We need the piece that carries a servo motor on the gear reducer of a robot's arm and closes the reducer's grease room. Take the reducer case's outer face as zero. The case has a 200 mm bore, 9.9 mm deep, and twelve M12 screws on a 260 mm circle that pass through it into the turret, the first 15 degrees from the horizontal. Around it is a recess 286 mm across that ends at +30 mm.

The motor weighs 17 kg and gives 29 N m at peak. Its flange is 180 mm square and sits level, with a pilot of 114.3 mm, 3 mm high, and four M12 screws on a 200 mm circle. The input gear on its shaft ends 162 mm from the motor's flange and must reach 70 mm into the case. From 12 mm behind that flange it has a ground hub of 50 mm for a seal. The robot uses one, 200 a year.

The gear sets the length: 162 less 70 puts the motor's flange 92 mm from the case. Loads are small, so I turn the part from 6061-T6, mill its outside and anodise it.

A 280 mm flange, 16 mm thick, lies on the case under the twelve screws. Below it, a spigot enters the 200 mm bore with an O-ring of 3 mm in a groove 2.4 mm deep. Above it stands a boss 182 mm square, just larger than the motor. Its corners leave about 6 mm to the M12 heads, and they hold the motor's threads, 23 mm deep.

A 50 x 72 x 8 lip seal sits 13 to 21 mm below the motor's face, on the gear's hub, and keeps grease out of the motor. Behind the seal's web the bore opens from 60 to 120 mm. That saves 1.5 kg and still leaves 31 mm of wall at the flats.

The model, in CadQuery:

```python
"""Crank adapter."""

import cadquery as cq

CLEAR = {12: 13.5}
PITCH = {12: 1.75}
ARM_RV = dict(flange=280, case=(260, 12, 12, 15), mouth=200)
CRANK_MOTOR = dict(pilot=114.3, circle=200, screw=12)
ADAPTER_T, CRANK_ADAPTER, SEAL_DEPTH, ADAPTER_THREAD = 16, 92, 21, {12: 23}  # the robot's other adapter, for a smaller motor, is this flange alone
SLIP = 0.03
MOTOR_SEAL = (50, 72, 8)
ADAPTER_BOSS = (182, 34)  # side, corner radius


def turned(profile):
    """The solid of a profile [(diameter, z), ...] about z."""
    points = [(d / 2, z) for d, z in profile]
    return cq.Workplane("XZ").polyline(points).close().revolve(360, (0, 0), (0, 1))


def tap(d, depth):
    """Blind thread, with the tap drill's run-on and point."""
    core, end = d - PITCH[d], depth + 3 * PITCH[d]
    return turned([(0, 0), (d, 0), (d, -depth), (core, -depth), (core, -end), (0, -end - 0.18 * core)])


def adapter(length, motor):
    """z = 0 lies on the reducer's case; the spigot carries an O-ring of 3."""
    mouth, pilot, seal = ARM_RV["mouth"] - SLIP, motor["pilot"], MOTOR_SEAL[1]

    # spigot and flange
    body = turned([
        (0, -8), (mouth - 2, -8), (mouth, -7), (mouth, -6), (mouth - 4.8, -6), (mouth - 4.8, -2), (mouth, -2), (mouth, 0),
        (ARM_RV["flange"], 0), (ARM_RV["flange"], ADAPTER_T), (0, ADAPTER_T),
    ])

    # boss
    side, corner = ADAPTER_BOSS
    boss = (
        cq.Workplane("XY", origin=(0, 0, ADAPTER_T))
        .box(side, side, length - ADAPTER_T, centered=(True, True, False))
        .edges("|Z")
        .fillet(corner)
    )
    body = body.union(boss)

    # motor pilot, seal seat and room for the coupling
    bore = turned([
        (0, length), (pilot + 1, length), (pilot, length - 0.5), (pilot, length - 5), (seal + 2, length - 5), (seal, length - 6),
        (seal, length - SEAL_DEPTH), (60, length - SEAL_DEPTH), (60, length - 36), (120, length - 36), (120, -8), (0, -8),
    ])
    body = body.cut(bore)

    # screws into the reducer's case
    circle, count, thread, first = ARM_RV["case"]
    holes = (
        cq.Workplane("XY")
        .polarArray(circle / 2, first, 360, count)
        .circle(CLEAR[thread] / 2)
        .extrude(ADAPTER_T)
    )
    body = body.cut(holes)

    # threads for the motor's screws
    thread = tap(motor["screw"], ADAPTER_THREAD[motor["screw"]]).val()
    threads = (
        cq.Workplane("XY", origin=(0, 0, length))
        .polarArray(motor["circle"] / 2, 45, 360, 4)
        .eachpoint(lambda loc: thread.moved(loc), useLocalCoordinates=True)
    )
    return body.cut(threads)


result = adapter(CRANK_ADAPTER, CRANK_MOTOR)
```
